An air cylinder with 50 mm of stroke needs its rod, which carries the piston at one end and the user's tool at the other. Zero is the piston's front face; the tool end is positive.

- Piston: 7.5 mm thick, with a 7 H7 hole that opens at the back into a 90° countersink, 10.2 mm wide. The joint must be airtight and nothing may stand out behind.
- Guide: 12.015 mm bore, from 54.3 to 61 mm when retracted.
- Rod seal for 12 mm, at 51.5 to 54.3 mm when retracted. Its free lip is 11.5 mm across and is fitted over the tool end.
- Housing face at 61.5 mm when retracted; the tip stands at least 4 mm beyond it.
- Tool: 1/4-28 UNF screw, at least 10 mm of thread; 10 mm spanner.
- Loads: 491 N push, 378 N pull, 5 N sideways at the tip, end blows of 0.09 J.
- Moist air; 20,000 a year.

Seal and guide both run on this surface in moist air, so the rod is 304 stainless, turned from bar and ground centreless to 11.97 mm. That leaves 0.045 mm of play in the guide.

The body is 66.5 mm long, which puts the tip 5 mm in front of the housing. A 30° ramp narrows the tip to 9.7 mm, so the seal's 11.5 mm lip starts over it freely. The flats are 10 mm apart and 4.5 mm long. They run out at 30° to spare the lip, and end well outside the seal when retracted. Beside the thread they leave (10 - 6.35) / 2 = 1.8 mm of wall. The thread is 12 mm deep.

At the other end a 7.04 mm spigot presses into the piston and is riveted into the countersink, 0.3 mm below the surface. The full pull puts only 378 / 38.9 = 10 MPa on it; the end blow is the harder load.

The part in CadQuery (millimetres):

```python
"""Piston rod. The rod as riveted into the piston, or as it comes off the machines, with the head's metal still in a longer spigot."""

import math
import cadquery as cq

STROKE = 50
ROD_NOMINAL = 12
LEAD_ANGLE = 30  # to the axis, on every ramp that a seal passes
LEAD_SLOPE = math.tan(math.radians(LEAD_ANGLE))
CHAMFER = 0.3
BODY_L = 22.5 + STROKE
FLOOR_Z = 3.5
PISTON_L = 7.5
PISTON_HOLE = 7  # reamed H7
RIVET_D = 9.6  # in a 90 degree countersink
RIVET_SUNK = 0.3  # below the piston's rear face
RIVET_H = (RIVET_D - PISTON_HOLE) / 2
ROD_Z = FLOOR_Z + PISTON_L
ROD_D = ROD_NOMINAL - 0.03  # f8 in the guide's 12 H8
ROD_OUT = 5  # beyond the front face, retracted
ROD_L = BODY_L + ROD_OUT - ROD_Z
RAMP_L = 2
ACROSS_FLATS = 10
FLAT_L = 4.5
RUN_OUT_L = (ROD_NOMINAL - ACROSS_FLATS) / 2 / LEAD_SLOPE
SPIGOT_D = PISTON_HOLE + 0.04  # pressed in airtight
SPIGOT_L = PISTON_L - RIVET_SUNK
ROD_THREAD = 6.35  # 1/4-28 UNF
ROD_THREAD_DEPTH = 12
ROD_CORE = 5.5
ROD_CORE_DEPTH = 15
ROD_MOUTH = 7
DRILL_POINT = 140  # degrees


def point_length(drill_d):
    """Depth of the cone that a drill leaves."""
    return drill_d / 2 / math.tan(math.radians(DRILL_POINT / 2))


def spigot_length(riveted):
    """Before riveting, the spigot is longer by the volume of the head."""
    head = RIVET_H * (RIVET_D**2 + RIVET_D * PISTON_HOLE + PISTON_HOLE**2) / 3 / SPIGOT_D**2 - RIVET_H
    return SPIGOT_L if riveted else round(SPIGOT_L + head, 1)


riveted = True

rod = (
    cq.Workplane("XZ")
    .moveTo(0, 0)
    .lineTo(ROD_D / 2, 0)
    .lineTo(ROD_D / 2, ROD_L - RAMP_L)
    .lineTo(ROD_D / 2 - RAMP_L * LEAD_SLOPE, ROD_L)  # ramp for the rod seal
    .lineTo(0, ROD_L)
    .close()
    .revolve(360, (0, 0, 0), (0, 1, 0))
)

# Spanner flats, with a sloping run-out that spares the seal's lip
flats = (
    cq.Workplane("YZ")
    .polyline([
        (ACROSS_FLATS / 2, ROD_L),
        (ACROSS_FLATS / 2, ROD_L - FLAT_L),
        (ROD_NOMINAL / 2, ROD_L - FLAT_L - RUN_OUT_L),
        (ROD_NOMINAL / 2, ROD_L),
    ])
    .close()
    .extrude(ROD_NOMINAL / 2, both=True)
    .mirror("XZ", union=True)
)
rod = rod.cut(flats)

# Load thread
rod = (
    rod.faces(">Z")
    .workplane(origin=(0, 0, ROD_L))
    .cskHole(ROD_THREAD, ROD_MOUTH, 90, depth=ROD_THREAD_DEPTH)
)
core = (
    cq.Workplane("XZ")
    .polyline([
        (0, ROD_L - ROD_CORE_DEPTH - point_length(ROD_CORE)),
        (ROD_CORE / 2, ROD_L - ROD_CORE_DEPTH),
        (ROD_CORE / 2, ROD_L),
        (0, ROD_L),
    ])
    .close()
    .revolve(360, (0, 0, 0), (0, 1, 0))
)
rod = rod.cut(core)

# Spigot
spigot_l = spigot_length(riveted)
rod = rod.union(cq.Workplane("XY").circle(SPIGOT_D / 2).extrude(-spigot_l))
if riveted:
    head = (
        cq.Workplane("XZ")
        .polyline([
            (0, -spigot_l),
            (RIVET_D / 2, -spigot_l),
            (PISTON_HOLE / 2, RIVET_H - spigot_l),
            (0, RIVET_H - spigot_l),
        ])
        .close()
        .revolve(360, (0, 0, 0), (0, 1, 0))
    )
    rod = rod.union(head)
else:
    rod = rod.faces("<Z").edges().chamfer(CHAMFER)

result = rod
```
